This cover closes a micro servo's gear room and carries its output shaft (x from output end, y from mid-thickness, z from base, mm). It meets the case, 19.9 × 8.4, at z 14.6, with 0.92 six-sided holes at (1.25, ±3), 1 mm screws at (12.7, −3.15) and (19, 3.15) with tips at z 17.05, and mounting ears 1.6 thick that rise in both end walls to z 17.05; it steadies gear pins of 1 and 0.6 ending at (8.8, 0, 21.3) and (12.71, 0.73, 15.8), and clears gears of 6.5 at x 4.6 and 8.8, up to z 20.15 and 15.85, the latter's 3.1 pinion, up to z 20.15, and a gear of 5.2 on the 0.6 pin, up to z 14.75. The shaft at x 4.6 has a 3.8 journal and a shoulder at z 21.05, loads the cover with 27 N, and must stop 94° each way by its lug (36° wide, radius 3.25, toward −x at neutral); a horn turns at z 22.05; 200,000 a year, used in the dry, with PTFE grease on the journal.

The shaft's bearing decides the shape: a round turret over the output gear, with a small lobe over the main pin. Its roof is 0.7 thick and bored 3.84 with a 0.1 lead-in, so the journal sees 27 / (3.8 × 0.6) = 12 MPa. Greased PA6 serves as a plain bearing at that pressure and slow speed, and one injection moulding gives bearing, sockets and stops together.

- The pin sockets have 0.01 of play and a lead-in, since both pins must find them blind. Their bosses are cut back to clear the neighbouring wheels by 0.1.
- Two stops hang 0.7 from the turret's ceiling, their faces 112° from neutral: 94° of travel plus half the lug.
- Two pegs, 1 mm across and 2.5 long, press into the case at the output end, where there are no screws.
- The screws form their threads in 0.8 mm holes.
- Slots 1.7 wide take the ears' roots with 0.05 a side, and so help to carry the mounting load.

CAD program (FreeCAD, mm):

```python
"""Gear cover."""

import FreeCAD as App
import Part
from FreeCAD import Vector
from math import acos, asin, cos, degrees, radians, sin, sqrt, tan

LENGTH, THICK, CORNER_R = 20, 8.5, 1  # at the lower seam, where the case is largest
LOWER_SEAM, UPPER_SEAM, SHOULDER, TURRET_TOP = 6.6, 14.6, 19, 21.8
DRAFT, COVER_END_DRAFT = 0.5, 2
EDGE_R = 0.3
SHOULDER_BEVEL = 0.9
TURRET_R, LOBE_R, LOBE_BLEND = 4.1, 2.4, 1.5
WALL = 0.7
TURRET_ROOF = 0.7
INSIDE_R = 0.2
LIP = 0.35
LIP_HIGH = 0.5
SEAM_PLAY = 0.05
EAR_Z = 15.05
EAR_WIDE = 4
EAR_THICK = 1.6
SMALL_LEAD_IN = 0.2
BREAK = 0.1
GAP, BOSS_INSET = 0.15, 0.25  # between pieces that must not touch; bosses run into the wall as far as this from the outside
PEG_INSET = 1.25
PEG_D = 1
PEG_LONG = 2.5
PEG_ROOT = 1.3
PEGS = [(PEG_INSET, side * (THICK / 2 - PEG_INSET)) for side in (-1, 1)]
# module, pinion, wheel, shift, pinion addendum, wheel addendum; the wheel's shift is the pinion's negative
STAGES = [(0.15, 10, 33, 0.4, 0.9, 1.15), (0.15, 10, 43, 0.4, 0.9, 1.15), (0.2, 10, 32, 0.5, 0.85, 1.2),
          (0.2, 11, 31, 0.45, 0.9, 1.15), (0.3, 8, 20, 0.1, 1, 0.9)]
CENTRES = [module * (pinion + wheel) / 2 for module, pinion, wheel, *_ in STAGES]
OUTPUT = (4.6, 0)
MOTOR = (15.85, 0)  # between the two case screws
PIN_A = (OUTPUT[0] + CENTRES[4], 0)
PIN_B_ANGLE = acos((CENTRES[1] ** 2 + (MOTOR[0] - PIN_A[0]) ** 2 - CENTRES[0] ** 2) / (2 * CENTRES[1] * (MOTOR[0] - PIN_A[0])))
PIN_B = (PIN_A[0] + CENTRES[1] * cos(PIN_B_ANGLE), CENTRES[1] * sin(PIN_B_ANGLE))
TRAVEL, OVERTRAVEL = 90, 4  # each way from neutral, and on to the stops
END_PLAY, WHEEL_GAP = 0.1, 0.3
JOURNAL_PLAY = 0.04
SOCKET_PLAY = 0.01
DECK, PAD_HIGH = 12.6, 0.25  # the floor of the gear room, and its thrust pads
GEAR2_Z, GEAR2_WHEEL = DECK + PAD_HIGH, 0.8
GEAR3_Z, GEAR3_WHEEL = GEAR2_Z + GEAR2_WHEEL + WHEEL_GAP, 0.8
GEAR4_Z, GEAR4_WHEEL = GEAR3_Z + GEAR3_WHEEL + WHEEL_GAP, 0.8
OUTPUT_WHEEL = 4
GEAR1_Z, GEAR1_PINION, GEAR1_WHEEL = GEAR2_Z, GEAR2_WHEEL + WHEEL_GAP, 0.8  # this one has its pinion underneath
GEAR4_PINION = OUTPUT_WHEEL + WHEEL_GAP
PIN_A_D, PIN_A_LONG, PIN_A_Z, PIN_A_BOSS = 1, 12, 9.3, 2.1  # DIN 6325
PIN_B_D, PIN_B_LONG, PIN_B_BOSS = 0.6, 4, 1.8  # ISO 2338
CEILING, TURRET_CEILING = SHOULDER - WALL, TURRET_TOP - TURRET_ROOF
JOURNAL_D, THRUST_D = 3.8, 4.5
LUG_ANGLE = 36
STOP_ANGLE = 40
STOP_HIGH = 0.7
MOTOR_Z = 11.8
PIN_B_Z = MOTOR_Z  # the pin's foot is level with the motor's front face
SCREW_OFFSET = 3.15
SCREWS = [(MOTOR[0] + k * SCREW_OFFSET, k * SCREW_OFFSET) for k in (-1, 1)]
SCREW_SEAT = 0.55
SCREW_LONG = 16.5
SCREW_CLEAR = 1.1
SCREW_PILOT = 0.8
SCREW_BOSS = 2.1
TIP_ROOM = 0.6
SEAM_INSET = (UPPER_SEAM - LOWER_SEAM) * tan(radians(DRAFT))  # the case at the upper seam lies so far inside the lower


def edges_at(shape, z):
    return [e for e in shape.Edges
            if abs(e.CenterOfMass.z - z) < 0.001 and all(abs(v.Z - z) < 0.001 for v in e.Vertexes)]


def polar(r, angle):
    return r * cos(angle), r * sin(angle)


def arc(at, r, start, end):
    """Three points on an arc between two angles in degrees."""
    offsets = [polar(r, radians(a)) for a in (start, (start + end) / 2, end)]
    return [(at[0] + x, at[1] + y) for x, y in offsets]


def profile(z, *runs):
    """A closed wire at height z through arcs (three points) and corners (one point), joined by lines."""
    edges = []
    for run, following in zip(runs, runs[1:] + runs[:1]):
        points = [Vector(x, y, z) for x, y in run]
        if len(points) == 3:
            edges.append(Part.Arc(*points).toShape())
        start = Vector(following[0][0], following[0][1], z)
        if points[-1].distanceToPoint(start) > 1e-6:
            edges.append(Part.LineSegment(points[-1], start).toShape())
    return Part.Wire(edges)


def prism(wire, height):
    return Part.Face(wire).extrude(Vector(0, 0, height))


def loft(lower, upper):
    return Part.makeLoft([lower, upper], True, True)


def case_outline(z, inset=0.0, end_inset=0.0):
    """The case's section at height z, drawn in by inset all round and by end_inset more at the ends."""
    r = max(CORNER_R - inset, CORNER_R - WALL)
    x, y = LENGTH / 2 - inset - end_inset - r, THICK / 2 - inset - r
    middle = LENGTH / 2
    return profile(z,
                   arc((middle + x, y), r, 0, 90),
                   arc((middle - x, y), r, 90, 180),
                   arc((middle - x, -y), r, 180, 270),
                   arc((middle + x, -y), r, 270, 360))


def cover_outline(z, inset=0.0):
    """The gear cover's section at height z: its ends lean in more than its broad faces."""
    side, end = ((z - UPPER_SEAM) * tan(radians(angle)) for angle in (DRAFT, COVER_END_DRAFT))
    return case_outline(z, SEAM_INSET + side + inset, end - side)


def turret_outline(z, inset=0.0):
    """The round over the output gear, and the lobe over pin A."""
    reach, y = TURRET_R + LOBE_BLEND, LOBE_R + LOBE_BLEND
    x = OUTPUT[0] + sqrt(reach ** 2 - y ** 2)
    waist = degrees(asin(y / reach))
    return profile(z,
                   arc(OUTPUT, TURRET_R - inset, waist, 360 - waist),
                   arc((x, -y), LOBE_BLEND + inset, 180 - waist, 90),
                   arc(PIN_A, LOBE_R - inset, -90, 90),
                   arc((x, y), LOBE_BLEND + inset, 270, 180 + waist))


def wheel_tip_radius(stage):
    module, _, wheel, shift, _, wheel_addendum = stage
    return module * (wheel / 2 + wheel_addendum - shift)


def sector(z, at, r0, r1, start, end):
    """A piece of a ring between two angles in degrees."""
    return profile(z, arc(at, r0, start, end), arc(at, r1, end, start))


def boss_outline(z, at, d, inset=BOSS_INSET):
    """A boss round a case screw or a peg, run square into the wall or corner beside it, as far as inset from the outside."""
    side, end = (1 if at[1] > 0 else -1), (at[0] > MOTOR[0]) - (at[0] < OUTPUT[0])
    r = d / 2
    # drawn from the boss's centre, with the wall towards +y and the end towards +x
    wall = THICK / 2 - inset - abs(at[1])
    if end:
        tip = LENGTH / 2 - inset - abs(at[0] - LENGTH / 2)
        corner = CORNER_R - inset
        runs = [arc((0, 0), r, 180, 270), [(tip, -r)],
                arc((tip - corner, wall - corner), corner, 0, 90), [(-r, wall)]]
    else:
        runs = [arc((0, 0), r, 180, 360), [(r, wall)], [(-r, wall)]]
    return profile(z, *[[(at[0] + (end or 1) * x, at[1] + side * y) for x, y in run] for run in runs])


def peg(at, z, d, length):
    """A peg with a lead-in that hangs down from height z."""
    pin = Part.makeCylinder(d / 2, length, Vector(*at, z - length))
    return pin.makeChamfer(SMALL_LEAD_IN, edges_at(pin, z - length))


def countersunk_hole(at, z, r, sink_r, depth, angle):
    """A hole that goes up from height z, with its countersink at the bottom."""
    foot = Vector(*at, z)
    sink = Part.makeCone(sink_r, r, (sink_r - r) / tan(radians(angle / 2)), foot)
    return Part.makeCylinder(r, depth, foot).fuse(sink)


def drafted(height):
    return height * tan(radians(DRAFT))


def shoulder_bevel(inset):
    """What the bevel takes off the shoulder at the motor end, drawn in by inset."""
    end = LENGTH - SEAM_INSET - (SHOULDER - UPPER_SEAM) * tan(radians(COVER_END_DRAFT))
    size = SHOULDER_BEVEL + sqrt(2) * inset
    corners = [(end - size, SHOULDER), (end + WALL, SHOULDER - size - WALL), (end + WALL, SHOULDER)]
    points = [Vector(x, -THICK, z) for x, z in corners]
    return Part.Face(Part.makePolygon(points + points[:1])).extrude(Vector(0, 2 * THICK, 0))


gear1_top = GEAR1_Z + GEAR1_PINION + GEAR1_WHEEL + END_PLAY
gear4_top = GEAR4_Z + GEAR4_WHEEL + GEAR4_PINION + END_PLAY
stop = TRAVEL + OVERTRAVEL + LUG_ANGLE / 2

cover = loft(cover_outline(UPPER_SEAM), cover_outline(SHOULDER))
cover = cover.makeFillet(EDGE_R, edges_at(cover, SHOULDER))
turret = loft(turret_outline(CEILING), turret_outline(TURRET_TOP, drafted(TURRET_TOP - CEILING)))
turret = turret.makeFillet(EDGE_R, edges_at(turret, TURRET_TOP))
cover = cover.fuse(turret)

room = loft(cover_outline(UPPER_SEAM, WALL), cover_outline(CEILING, WALL))
room = room.makeFillet(INSIDE_R, edges_at(room, CEILING))
room = room.cut(shoulder_bevel(WALL))
cover = cover.cut(room)
turret_room = prism(turret_outline(CEILING - INSIDE_R, WALL), TURRET_CEILING - CEILING + INSIDE_R)
turret_room = turret_room.makeFillet(INSIDE_R, edges_at(turret_room, TURRET_CEILING))
cover = cover.cut(turret_room)
cover = cover.cut(prism(case_outline(UPPER_SEAM, SEAM_INSET + WALL - LIP - SEAM_PLAY), LIP_HIGH + GAP))

# slots for the roots of the ears
slot_wide = EAR_THICK + 2 * SEAM_PLAY
for x in (0, LENGTH):
    cover = cover.cut(Part.makeBox(4 * WALL, slot_wide, EAR_Z + EAR_WIDE / 2 + GAP - UPPER_SEAM,
                                   Vector(x - 2 * WALL, -slot_wide / 2, UPPER_SEAM)))

# screw bosses, and the pegs on their corner ribs
for at, d in [(at, SCREW_BOSS) for at in SCREWS] + [(at, PEG_ROOT) for at in PEGS]:
    boss = loft(boss_outline(UPPER_SEAM, at, d), boss_outline(CEILING, at, d + 2 * drafted(CEILING - UPPER_SEAM)))
    cover = cover.fuse(boss)
for at in PEGS:
    cover = cover.fuse(peg(at, UPPER_SEAM, PEG_D, PEG_LONG))
for at in SCREWS:
    cover = cover.cut(countersunk_hole(at, UPPER_SEAM, SCREW_PILOT / 2, SCREW_CLEAR / 2,
                                       SCREW_SEAT + SCREW_LONG + TIP_ROOM - UPPER_SEAM, 60))
cover = cover.cut(shoulder_bevel(0))

# pin sockets, in bosses that are relieved for the wheel beside them
for at, d, boss_d, z0, z1, tip, beside, stage in (
        (PIN_A, PIN_A_D, PIN_A_BOSS, gear4_top, TURRET_CEILING, PIN_A_Z + PIN_A_LONG, OUTPUT, STAGES[4]),
        (PIN_B, PIN_B_D, PIN_B_BOSS, gear1_top, CEILING, PIN_B_Z + PIN_B_LONG, PIN_A, STAGES[3])):
    boss = Part.makeCylinder(boss_d / 2, z1 - z0, Vector(*at, z0))
    relief = Part.makeCylinder(wheel_tip_radius(stage) + END_PLAY, z1 - z0 + 2, Vector(*beside, z0 - 1))
    cover = cover.fuse(boss.cut(relief))
    cover = cover.cut(countersunk_hole(at, z0, (d + SOCKET_PLAY) / 2, d / 2 + SMALL_LEAD_IN, tip + END_PLAY - z0, 90))

# output bearing, and the stops for the lug
bearing_r = (JOURNAL_D + JOURNAL_PLAY) / 2
cover = cover.cut(countersunk_hole(OUTPUT, TURRET_CEILING, bearing_r, bearing_r + BREAK, 2 * TURRET_ROOF, 90))
for start in (180 + stop, 180 - stop - STOP_ANGLE):
    cover = cover.fuse(prism(sector(TURRET_CEILING - STOP_HIGH, OUTPUT, THRUST_D / 2 + BREAK, TURRET_R - WALL / 2,
                                    start, start + STOP_ANGLE), STOP_HIGH))

result = cover.removeSplitter()
Part.show(result)
```
